A quick-release bicycle wheel stays in its frame only if the hub's end faces bite into the dropouts. This ring is that face, one at each end of the hub.

- It sits on the flat end of an 18.5 mm aluminium nut, which has a spigot 13.04 mm in diameter and 1.5 mm high. Ring and nut must stay together when the wheel is out.
- Its outer face stands 2.0 mm from the nut's end.
- The dropout is aluminium or mild steel, with a 10 mm slot. An M10 axle passes through the ring into it.
- The skewer clamps with about 5 kN, and chain and tyre together drag the axle forward in the dropout with up to 2.5 kN.
- The wheel comes out often, in mud and rain.
- Quantity: 100,000 a year.

The face has to be much harder than the dropout and full of fine teeth, and cutting those one by one in 100,000 rings would be slow. Pressing the ring from steel powder forms them with the punch. It is then sintered, hardened and nickel plated against the wet.

There are 72 radial V grooves, 0.25 mm deep, with flanks at 35°. Toward the bore they run into each other and leave sharp, lower crests. Outside a radius of about 8.2 mm narrow lands remain, only 3.6 mm² in all. 5 kN on these is about 1,400 MPa, far above what a dropout can bear, so they sink in until more of the crests carry. Whether that holds the forward drag is to be tested.

The ring is 18.5 mm outside to match the nut. Its bore, ground to 13.00 mm, grips the spigot by 0.04 mm.

The model, in CadQuery:

```python
"""Grip ring."""

from math import cos, radians, sin
import cadquery as cq

NUT_D = 18.5
RING_T, SERRATIONS, SERRATION_DEPTH, SERRATION_SLOPE = 2, 72, 0.25, 35
RING_BORE = 13


def polar(radius, angle):
    return radius * cos(radians(angle)), radius * sin(radians(angle))


def flat_ring(outside, bore, thickness):
    return cq.Workplane("XY").circle(outside / 2).circle(bore / 2).extrude(thickness)


bore = RING_BORE

notch = (
    cq.Workplane("YZ", origin=(bore / 2 - 0.1, 0, RING_T - SERRATION_DEPTH))
    .polyline([(0, 0), polar(0.6, SERRATION_SLOPE), polar(0.6, 180 - SERRATION_SLOPE)])
    .close()
    .extrude(NUT_D / 4)
)
notches = [
    notch.rotate((0, 0, 0), (0, 0, 1), i * 360 / SERRATIONS).val()
    for i in range(SERRATIONS)
]
ring = flat_ring(NUT_D, bore, RING_T)

result = cq.Workplane(obj=ring.val().cut(*notches)).clean()
```
